- Adjustable inner race of a scooter's upper steering bearing. It is screwed down until the play is gone, then locked.
- All heights are from the head tube's upper end.
- Steerer thread: 1 inch, 24 threads per inch.
- Balls: 4 mm, on a 37.6 mm circle, centres at 3.7 mm.
- Outer race: a cup 45 mm across outside and 41.6 mm inside; floor at 1.7 mm, rim at 8.5 mm.
- Locknut: bears on this part's upper face at 15 mm. While it is tightened, this part must be held with a thin 32 mm spanner.
- Radial load up to 1.7 kN.
- Rain falls straight on it.
- Yearly need: 100,000.

Three jobs are stacked in 15 mm: a ball track below, a cover in the middle and a spanner grip on top.

The track is a 2.1 mm radius running into a 33.54 mm neck. Above it the body is 40.6 mm across, which leaves 0.5 mm inside the cup. A 45 mm flange then covers the cup's rim at a distance of 0.5 mm, so rain runs off outside.

The track's radius is 0.1 mm larger than the balls'. With their own 2 mm radius, they would rub along its whole arc, and a small grinding error would put them on its edges. The neck at 33.54 mm and the track's upper end at 5.73 mm keep the balls' contact at 45°.

The cup's track still has the balls' own radius. I ask its designer for 2.1 mm there too, with the cup's inside at 41.66 mm and its floor at 1.67 mm.

The top 3.5 mm is a hexagon of 32 mm across flats. A thin spanner holds it there while the locknut is jammed, so the bearing's setting isn't lost. The thread runs the full height, 12.6 mm.

I choose 16MnCr5, cold forged with the hexagon, pierced and tapped. The raceway is case-hardened, and the part is chromed against rust. The raceway is ground last, because chrome left on it would flake under the balls; there, grease keeps the rust off.

CAD program (FreeCAD, mm):

```python
"""Top race. A thin spanner holds it by its hexagon while the locknut is jammed on it."""

import math

import FreeCAD as App
import Part
from FreeCAD import Vector

STEERER_D = 25.4
CUP_D = 45
CUP_H = 8.5
CUP_T = 1.7
BALL_D = 4
TRACK_R = 2.1  # a little wider than the balls, so that they don't rub along the whole arc
BALL_R, BALL_Z = CUP_D / 2 - CUP_T - BALL_D / 2, CUP_T + BALL_D / 2
CONE_R, CONE_Z = CUP_D / 2 - CUP_T - 0.5, CUP_T + 0.7
TOP_RACE_H = 15
FLATS_Z = 11.5
LOCKNUT_AF = 32


def outline(*corners):
    """A closed face through corners (x, y) or (x, y, radius)."""
    points = [Vector(c[0], 0, c[1]) for c in corners]
    bends = []  # start, middle and end of each corner
    for i, (corner, point) in enumerate(zip(corners, points)):
        if len(corner) == 2:
            bends.append((point, point, point))
            continue
        radius = corner[2]
        before = (points[i - 1] - point).normalize()
        after = (points[(i + 1) % len(points)] - point).normalize()
        half = before.getAngle(after) / 2
        start = point + before * (radius / math.tan(half))
        middle = point + (before + after).normalize() * (radius / math.sin(half) - radius)
        end = point + after * (radius / math.tan(half))
        bends.append((start, middle, end))
    edges = []
    for i, (start, middle, end) in enumerate(bends):
        edges.append(Part.LineSegment(bends[i - 1][2], start).toShape())
        if len(corners[i]) > 2:
            edges.append(Part.Arc(start, middle, end).toShape())
    return Part.Face(Part.Wire(edges))


def turned(*corners):
    """A round piece from its half section (r, z) or (r, z, radius)."""
    return outline(*corners).revolve(Vector(0, 0, 0), Vector(0, 0, 1), 360)


def cone_profile(bore, stock):
    """The raceway, from the end of the head tube outward. The balls touch it at 45 degrees."""
    shift = (TRACK_R - BALL_D / 2) * 0.5 ** 0.5  # of the track's centre from the balls', outward and down
    neck, shoulder = BALL_R + shift - TRACK_R + stock, BALL_Z - shift + TRACK_R
    return [(bore / 2, CONE_Z), (neck, CONE_Z, 0.4), (neck, shoulder, TRACK_R), (CONE_R, shoulder, 0.4)]


def top_race_profile(bore, stock=0):
    corner = LOCKNUT_AF / 2 + 2.2
    return [*cone_profile(bore, stock), (CONE_R, CUP_H + 0.5, 0.6), (CUP_D / 2, CUP_H + 0.5, 0.4), (CUP_D / 2, FLATS_Z, 1.5),
            (corner, FLATS_Z), (corner, TOP_RACE_H - 0.6), (LOCKNUT_AF / 2 + 1, TOP_RACE_H), (bore / 2, TOP_RACE_H)]


hexagon_r = LOCKNUT_AF / 2 / math.cos(math.radians(30))
hexagon = Part.makePolygon([
    Vector(hexagon_r * math.cos(math.radians(a)), hexagon_r * math.sin(math.radians(a)), FLATS_Z)
    for a in (0, 60, 120, 180, 240, 300, 0)
])
flats = Part.makeCylinder(CUP_D / 2, TOP_RACE_H, Vector(0, 0, FLATS_Z)).cut(
    Part.Face(hexagon).extrude(Vector(0, 0, TOP_RACE_H))
)

# the seam of the round piece goes to the middle of a flat, so that it doesn't split a corner
blank = turned(*top_race_profile(STEERER_D)).rotated(Vector(0, 0, 0), Vector(0, 0, 1), 30)
race = blank.cut(flats).removeSplitter()

result = race
Part.show(result)
```
